In each of the camera's two drives, the worm wheel turns the shaft through this part, and must slip on it when someone forces the head. Datum: lower face of the shaft's ball bearing, down positive.

The bearing's inner ring is 12.9 mm across and must take the spring's push; its outer ring stands still. The shaft is 9.99 mm with a flat 4.3 mm from its axis. At 5.3 mm lies the wheel's flat ring, radii 6.5 to 11, pressed up with 50 N. The wheel's hub, radius 6.5, stands 1.3 mm above it. About 80 N mm of friction is wanted here.

The part also tells a slotted sensor which half of the travel the axis is in. The slot is centred at 2.3 mm, 1.8 mm wide, open from radius 8.8 to 11.8; the sensor's body begins at radius 10. At mid-travel it lies 90° from the flat. Travel is at most 134° each way. No play on the shaft. 200,000 a year.

Clutch face, spacer and sensor flag are one moulding in PBT-GF30, whose glass fibre limits creep under the constant 50 N.

The friction face runs from radius 7 to 9.4 mm. With a friction coefficient of 0.2 it gives 0.2 x 50 x 8.2 = 82 N mm, to be tested. Inside it a hollow clears the wheel's hub by 0.2 mm. The upper end is 12.5 mm across, so it presses only on the bearing's inner ring.

The flag is 1 mm thick, 0.4 mm clear on each side in the slot, and reaches radius 11.3. It spans 150°, more than the 134° of half the travel, so it never uncovers the sensor at the far end. One edge lies 90° from the flat and marks the middle.

The D-shaped hole has 0.1 mm of clearance, taken up by four crush ribs, two of them on the flat. The plate body stops at radius 9.5, short of the sensor.

The part in CadQuery (millimetres):

```python
"""Friction plate. Here z points up, and the lower face of the ball bearing is at z = -2."""

import math

import cadquery as cq

WALL = 2
CRUSH = 0.03  # by which a crush rib is tight
SHAFT_SEAT = 9.99
SHAFT_D = 10
FLAT = 4.3
SHOULDER_D = 12.5
WHEEL_TOP = -7.3
WHEEL_HUB = 1.3
FRICTION_R = 9.5
FLAG_R = 11.3
FLAG_Z = -4.3
FLAG_T = 1
FLAG_ANGLE = 150


def polar(radius, angle):
    """The point at a radius and an angle in degrees."""
    return radius * math.cos(math.radians(angle)), radius * math.sin(math.radians(angle))


def sector(inner, outer, middle, angle):
    """The outline of a flat piece of a ring, angle wide about the direction middle."""
    start, end = middle - angle / 2, middle + angle / 2
    return (
        cq.Workplane("XY")
        .moveTo(*polar(inner, start))
        .threePointArc(polar(inner, middle), polar(inner, end))
        .lineTo(*polar(outer, end))
        .threePointArc(polar(outer, middle), polar(outer, start))
        .close()
    )


def turned(*profile):
    """A profile of (radius, z) corners revolved about z."""
    return cq.Workplane("XZ").polyline(profile).close().revolve(360, (0, 0, 0), (0, 1, 0))


rib = 0.5
back, hollow = FLAG_Z + FLAG_T / 2, WHEEL_TOP + WHEEL_HUB + 0.2
plate = turned((0, -WALL), (SHOULDER_D / 2, -WALL), (SHOULDER_D / 2, back), (FRICTION_R, back), (FRICTION_R - 0.1, WHEEL_TOP), (7, WHEEL_TOP), (7, hollow), (0, hollow))

# home flag: it shades the sensor on one half of the travel, and its edge is zero
flag = (
    sector(FRICTION_R - 1, FLAG_R, 90 + FLAG_ANGLE / 2, FLAG_ANGLE)
    .extrude(FLAG_T / 2, both=True)
    .translate((0, 0, FLAG_Z))
)

# D-shaped hole; four crush ribs leave it no play on the shaft
ribs = [(FLAT + rib - CRUSH, y) for y in (-2, 2)] + [polar(SHAFT_SEAT / 2 + rib - CRUSH, a) for a in (120, 240)]
bore = (
    cq.Sketch()
    .circle(SHAFT_D / 2 + 0.1)
    .push([(FLAT + 0.1 + SHAFT_D / 2, 0)])
    .rect(SHAFT_D, 2 * SHAFT_D, mode="s")
    .reset()
    .push(ribs)
    .circle(rib, mode="s")
    .reset()
)
hole = cq.Workplane("XY").placeSketch(bore).extrude(WHEEL_TOP)

result = plate.union(flag).cut(hole)
```
